A mobile robot stores totes one above another behind its lift. Each tote is pushed onto one of these shelves from the front and later pulled off again.

- Datum: the rear face of the supporting bar (x = 0, positive rearward) and the shelf's surface (z = 0).
- The bar is 30 mm wide and its top lies at z = -2. Two steel arms and a cleat carry the part from underneath, behind the bar.
- The tote weighs 2.6 kg and carries 30 kg. Its base is 580 x 380 mm and stands from x = -140 to 440; its rim is 10 mm larger all round.
- It may arrive 26 mm off the middle, must not catch, and must end up within 22 mm of it.
- The handling arms pass 218 mm from the middle, with their undersides at z = 45.
- An outer pair, 242 mm from the middle, reaches down to z = 20.
- A plastic sill, 456 mm wide, is glued to the front edge from x = -167 to -140. Its crest at z = 5 keeps the tote from sliding out when the robot stops going forward.
- Plastic pads 3 mm thick are glued inside the front ends of the side guides.
- Stops reach 1.5 m/s².
- 1,500 a year.

One bent sheet can be floor, guides and end stop together. I use 2 mm S235, laser-cut and folded on a brake, because the arms and cleat are then welded to it. It is powder coated afterwards.

The floor is 588 mm long and 428 mm wide. Side lips stand 26 mm high: enough to guide the tote's base, and 19 mm below the passing arms. They leave 424 mm between them, so a tote ends up about 21 mm off the middle at most.

At the front the lips bend outward by 20 degrees over 58 mm. Their tips open to about 232 mm from the middle, or 229 mm with the pads on. A tote 26 mm off centre reaches 217 mm, so it meets the slope and not the edge. The tips stay 8 mm inside the outer arms.

The back edge turns up 34 mm as a stop, where a full tote pushes with 32.6 x 1.5 = 49 N when the robot stops in reverse. The front edge turns down 26 mm and stiffens the sheet. It also carries the sill, which holds the tote when the robot stops going forward. The lips' bent ends start at z = 6, 1 mm above the sill's crest.

CAD program (FreeCAD, mm):

```python
"""Tray. The rear face of the supporting bar, x = 0 in the brief, lies at x = 307 here; z = 0 is the shelf's surface in both."""

import math
import FreeCAD as App
import Part
from FreeCAD import Vector

SIDES = (-1, 1)
UP = Vector(0, 0, 1)


def polar(r, degrees):
    return r * math.cos(math.radians(degrees)), r * math.sin(math.radians(degrees))


TRAY_FRONT, TRAY_BACK, TRAY_HALF, TRAY_T, TRAY_LIP = 167, 755, 214, 2, 26
FLARE_X, FLARE_L, FLARE_TURN, FLARE_Z = 198, 58, 20, 6  # the lips' ends are bent out, and centre a tote that comes 38 off the middle


def bent(points, normal, t, r):
    """The section of a sheet t thick whose middle line runs through the points, bent to the inside radius r."""
    points = [Vector(*p) for p in points]
    edges = []
    u = (points[1] - points[0]).normalize()
    start = points[0] - normal.cross(u) * (t / 2)
    for path in (points, points[::-1]):  # along one face of the sheet and back along the other
        u = (path[1] - path[0]).normalize()
        end = path[0] + normal.cross(u) * (t / 2)
        edges.append(Part.LineSegment(start, end).toShape())
        start = end
        for before, corner, after in zip(path, path[1:], path[2:]):
            u = (corner - before).normalize()
            v = (after - corner).normalize()
            inward = (v - u).normalize()
            half_turn = u.getAngle(v) / 2
            setback = (r + t / 2) * math.tan(half_turn)
            centre = corner + inward * ((r + t / 2) / math.cos(half_turn))
            a = corner - u * setback + normal.cross(u) * (t / 2)
            b = corner + v * setback + normal.cross(v) * (t / 2)
            middle = centre - inward * (a - centre).Length
            edges.append(Part.LineSegment(start, a).toShape())
            edges.append(Part.Arc(a, middle, b).toShape())
            start = b
        v = (path[-1] - path[-2]).normalize()
        end = path[-1] + normal.cross(v) * (t / 2)
        edges.append(Part.LineSegment(start, end).toShape())
        start = end
    return Part.Face(Part.Wire(edges))


t, half, (run, out) = TRAY_T, TRAY_HALF - TRAY_T / 2, polar(FLARE_L, FLARE_TURN)
root = FLARE_X + 4 * t

# floor and side lips
section = bent([(root, -half, TRAY_LIP), (root, -half, -t / 2), (root, half, -t / 2), (root, half, TRAY_LIP)], Vector(1, 0, 0), t, t)
floor = section.extrude(Vector(TRAY_BACK - 3 * t - root, 0, 0))

# the lips' lead-in
flares = []
for s in SIDES:
    section = bent([(root, s * half, FLARE_Z), (FLARE_X, s * half, FLARE_Z), (FLARE_X - run, s * (half + out), FLARE_Z)], UP, t, t)
    flares.append(section.extrude(UP * (TRAY_LIP - FLARE_Z)))

# front apron and back stop
y = -(TRAY_HALF - 3 * t)
section = bent([(TRAY_FRONT + t / 2, y, -TRAY_LIP), (TRAY_FRONT + t / 2, y, -t / 2), (TRAY_BACK - t / 2, y, -t / 2), (TRAY_BACK - t / 2, y, TRAY_LIP + 8)], Vector(0, -1, 0), t, t)
apron = section.extrude(Vector(0, -2 * y, 0))

tray = floor.multiFuse(flares + [apron]).removeSplitter()

result = tray
Part.show(result)
```
